A toy-like spaceman's right arm ends in a gloved fist, by which the owner poses the arm. Datum: the wrist's centre, on the end face of the cuff.

- The cuff is split into a front and a back half and closes round this part. Its end wall is 1.6 mm thick.
- Slot in that wall: 5.8 mm fore and aft, 4.2 mm across behind the seam and 4.9 mm in front of it.
- Room inside the cuff, behind the seam only: 10 mm across and 3 mm deep.
- In front of the seam the cuff's end rises forward at 22°.
- Posing takes about 1.2 N at the fist. The hand must neither turn nor pull out.
- The arm swings past the leg: nothing may reach more than 11 mm inward.
- Quantity: 50,000 a year.

Since the cuff closes round the hand, no screw or glue is needed. A rectangular neck of 4 x 5.6 mm fills the slot, so the fist can't turn. A flange 8.4 mm across and 1.6 mm thick sits 1.85 mm above the cuff's end, 0.25 mm clear of the wall. It lies wholly behind the seam, where the room is, so the hand drops into the back half and the front half closes over it.

The fist is about 18 mm from back to front, and its top rises forward into the space under the slanted cuff. The thumb is 4.4 mm thick and lies across the front, 9.6 mm inward, within the limit.

It is injection moulded in black ABS, so the glove stands out from the suit. A solid fist would sink as it cools. The palm is therefore hollowed from the inner side, where the curled fingers make an opening look natural and the tool can draw straight out.

The model, in CadQuery:

```python
"""Right hand."""

import math
import cadquery as cq

DRAFT = 1.0
SKIN_DRAFT = 1.5
LIMB_WALL = 1.6
FIST = ((-5.6, -2.6, -5.4, 2.2, 2.4, 2.4), (-4.8, -0.7, -7.4, 4.6, 5.6, 2.8), (-2.8, -0.3, -9, 5.8, 6.9, 3), (-0.8, -0.2, -8.3, 5.1, 7, 3),
        (1.2, 0, -9, 5.8, 7, 3), (3.2, 0.7, -8, 5.1, 7, 3), (5.2, 1.5, -8.5, 5.7, 7, 3), (7.2, 2.3, -7.3, 5, 6.8, 3),
        (9.2, 3, -7.4, 5.5, 6.4, 3), (11.2, 3.1, -5.6, 4.6, 5.1, 2.8), (12.2, 0.6, -3, 2.2, 2.4, 2.4))
THUMB_AT, THUMB_D, THUMB_LENGTH = (10.2, -1.6), 4.4, 9.6
WRIST_NECK, WRIST_FLANGE = (4.0, 5.6), (8.4, 2.7, 1.6)
ON_BASE = (True, True, False)


def tan(degrees):
    return math.tan(math.radians(degrees))


def arch(a, b, rise, fullness, draft):
    """A superelliptic arch from a to b that rises by the vector rise, and leans in from both feet by the draft."""
    middle, out, half = (a + b) * 0.5, (a - b).normalized(), (a - b).Length / 2
    lean = min(tan(draft) * rise.Length, 0.6 * half)
    turns = [k * math.pi / 400 for k in range(401)]
    heights = [abs(math.sin(t)) ** (2 / fullness) if 0 < k < 400 else 0 for k, t in enumerate(turns)]
    fine = [middle + out * ((half - lean * h) * math.copysign(abs(math.cos(t)) ** (2 / fullness), math.cos(t))) + rise * h for t, h in zip(turns, heights)]
    run = [0]
    for p, q in zip(fine, fine[1:]):
        run.append(run[-1] + (q - p).Length)
    points = [a]
    for k in range(1, 12):
        s = run[-1] * k / 12
        i = max(j for j, length in enumerate(run) if length <= s)
        points.append(fine[i] + (fine[i + 1] - fine[i]) * ((s - run[i]) / (run[i + 1] - run[i])))
    points.append(b)
    ways = [(rise * way - out * lean).normalized() * (run[-1] / 12) for way in (1, -1)]
    return cq.Edge.makeSpline(points, tangents=ways, parameters=list(range(13)), scale=False)


def even(rows, step):
    """Rows at even steps, on curves that pass through the given ones and never overshoot them."""
    gaps = [max(math.dist(a[:2], b[:2]), math.dist(a[2:4], b[2:4]), abs(a[4] - b[4])) for a, b in zip(rows, rows[1:])]
    rates = [[(v - u) / h for u, v in zip(a, b)] for a, b, h in zip(rows, rows[1:], gaps)]
    slopes = [rates[0], *([2 * p * q / (p + q) if p * q > 0 else 0 for p, q in zip(a, b)] for a, b in zip(rates, rates[1:])), rates[-1]]
    out, count = [], max(round(sum(gaps) / step), 3)
    for i in range(count + 1):
        s, k = i * sum(gaps) / count, 0
        while k < len(gaps) - 1 and s > gaps[k]:
            s, k = s - gaps[k], k + 1
        t, h = s / gaps[k], gaps[k]
        out.append([(1 + 2 * t) * (1 - t) ** 2 * a + t * (1 - t) ** 2 * h * p + t * t * (3 - 2 * t) * b + t * t * (t - 1) * h * q
                    for a, b, p, q in zip(rows[k], rows[k + 1], slopes[k], slopes[k + 1])])
    return out


def palm_hollow():
    """The room inside the curled fingers."""
    outline = [(-2.4, 2.4), (4, 1.4), (7.4, 0.8), (7.4, 5), (-2.4, 6)]  # y, and the depth below the wrist
    profile = cq.Sketch().polygon([*outline, outline[0]]).vertices().fillet(1.2)
    plane = cq.Plane(origin=(4.2, 0, 0), xDir=(0, 1, 0), normal=(-1, 0, 0))
    return cq.Workplane(plane).placeSketch(profile).extrude(12 + 4.2, taper=-DRAFT)


def make_right_hand():
    """About the wrist: x outward, z up the arm."""
    rows = even([(y, top, y, bottom, inward, outward, n) for y, top, bottom, inward, outward, n in FIST], 0.8)
    sections = []
    for r in rows:
        a, b = cq.Vector(0, r[0], r[1]), cq.Vector(0, r[2], r[3])
        sections.append(cq.Wire.assembleEdges([
            arch(a, b, cq.Vector(r[5], 0, 0), r[6], SKIN_DRAFT),
            arch(b, a, cq.Vector(-r[4], 0, 0), r[6], SKIN_DRAFT),
        ]))
    fist = cq.Workplane(obj=cq.Solid.makeLoft(sections))

    thumb_profile = (
        cq.Sketch()
        .polygon([(-THUMB_LENGTH, 0), (2.6, 0), (2.6, THUMB_D / 2 - 0.1), (0, THUMB_D / 2),
                  (-THUMB_LENGTH, THUMB_D / 2 - 0.4), (-THUMB_LENGTH, 0)])
        .vertices("(<X or >X) and (not <Y)")
        .fillet(1.5)
    )
    thumb = (
        cq.Workplane("XY", origin=(0, *THUMB_AT))
        .placeSketch(thumb_profile)
        .revolve(360, (0, 0, 0), (1, 0, 0))
    )

    neck = (
        cq.Workplane("XY", origin=(0, 0, -1))
        .box(*WRIST_NECK, 1 + LIMB_WALL + 0.25 + WRIST_FLANGE[2], centered=ON_BASE)
    )
    flange = (
        cq.Workplane("XY", origin=(0, -WRIST_NECK[1] / 2, LIMB_WALL + 0.25))
        .box(*WRIST_FLANGE, centered=(True, False, False))
    )
    return fist.union(thumb).union(neck).union(flange).cut(palm_hollow())


result = make_right_hand()
```
